A camera lies face down on a plywood plate in a survey drone, strapped and screwed in place. One of these goes under each end of it, to keep motor vibration and hard contact away from the body.

- Camera footprint: 63 × 110 mm, with edges rounded by 4 mm.
- The plate lies against the underside of the cabin floor, below an opening of 65 × 112 mm; the part must stay inside that opening.
- Space at the end nearer the lens: about 9 mm, between the lens opening and the floor's edge.
- The camera's face must lie 3 mm above the plate.
- Fixing: glued to the plate.
- Load: a 600 g camera at 3 g, so 9 N on each end.
- 4,000 a year.

The height is given, so what remains is how much area to put under the camera. A strip 60 mm long leaves 2.5 mm to the floor at each end, and 8 mm of width fits between the lens and the floor's edge. The camera's rounded edges leave a little over half of the strip's 480 mm² in contact, so nine newtons press with only about 0.03 MPa. A soft open-cell foam would be squeezed nearly flat by that, so the pad needs a closed-cell rubber foam of medium firmness, which takes 0.035 to 0.06 MPa to be squeezed by a quarter. It gives by less than 0.75 mm, and still has some give left for vibration.

I cut it from 3 mm foam sheet with a steel-rule die: the sheet sets the thickness, and one stroke makes the outline. The corners have a 2 mm radius, so they don't lift when the camera is put in and taken out. The strip is the same either way up and at either end, so it can't be fitted wrongly.

The model, in CadQuery:

```python
"""Camera pad. One cushions each end of the camera."""

import cadquery as cq

CAMERA_PAD = (-30, 30, -4, 4, 2)
CAMERA_PAD_T = 3

u0, u1, v0, v1, radius = CAMERA_PAD

result = (
    cq.Workplane("XY")
    .center((u0 + u1) / 2, (v0 + v1) / 2)
    .rect(u1 - u0, v1 - v0)
    .extrude(CAMERA_PAD_T)
    .edges("|Z")
    .fillet(radius)
)
```
